Where the lead leaves a model-aircraft servo, it needs protection from the edge of the case and from tugs and bending. Heights are from the cover's flat face, which closes the opening from below.

- Opening: a notch in the end wall, 5.3 mm wide and 3.25 high, with its top corners rounded to 0.55. The wall is 0.8 to 0.9 thick.
- Lead: three wires side by side, each 1.3 mm across, centred at height 1.75.
- The lead is threaded through before it is soldered. Part and lead then enter the notch together from below.
- Outdoor use, with vibration and dust.
- Quantity: 50,000 a year.

The part has to seal, hold and bend, so it is moulded in soft TPE. Its neck is 5.8 x 3.5 mm, larger than the notch by 0.5 mm in width and 0.25 mm in height. Closing the case squeezes it onto the wires, which resists a tug without a separate clamp.

A flange on each side of the wall, 0.8 mm thick and 0.7 mm proud of the neck, stops it from sliding through. The neck and flanges are flat underneath, so the cover closes on the neck without a gap.

Outside, a boot 3.0 mm long tapers at 6 degrees. It spreads the bend of the wires instead of letting them kink at the wall.

The slot follows the lead: three 1.3 mm holes joined by a web 0.7 mm high. A slide forms it in the mould, which parts in the plane of the lead.

The part in build123d (millimetres):

```python
"""Grommet."""

from build123d import *

LOW_SEAM = 2.0
WALL = 1.05
MOTOR_L = 15.0
DECK_Z = 18.1
BOARD_TOP = DECK_Z - MOTOR_L
WIRE_D = 1.3
LEAD_Z = BOARD_TOP + WIRE_D / 2
NECK_W, NECK_H, NECK_R, FLANGE, FLANGE_T = 5.8, 3.5, 0.8, 0.7, 0.8
BOOT_L = 3.0
BOOT_TAPER = 6
LEAD_WEB = 0.7


def neck_section(y, grow=0.0):
    """The grommet's section across the lead, flat underneath."""
    with BuildSketch(Plane.XZ.offset(-y)) as section:
        Rectangle(NECK_W + 2 * grow, NECK_H + grow, align=(Align.CENTER, Align.MIN))
        fillet(section.vertices().group_by(Axis.Y)[-1], NECK_R + grow)
    return section.sketch


def lead_slot():
    with BuildSketch(Plane.XZ) as slot:
        with Locations((0, LEAD_Z - LOW_SEAM)):
            Rectangle(2 * WIRE_D, LEAD_WEB)
            with GridLocations(WIRE_D, 0, 3, 1):
                Circle(WIRE_D / 2)
    return slot.sketch


with BuildPart() as grommet:
    extrude(neck_section(0), amount=WALL / 2, both=True)
    for side in (-1, 1):
        extrude(neck_section(side * (WALL + FLANGE_T) / 2, FLANGE), amount=FLANGE_T / 2, both=True)
    extrude(neck_section(WALL / 2 + FLANGE_T), amount=-BOOT_L, taper=BOOT_TAPER)
    extrude(lead_slot(), amount=2 * BOOT_L, both=True, mode=Mode.SUBTRACT)

result = grommet.part
```
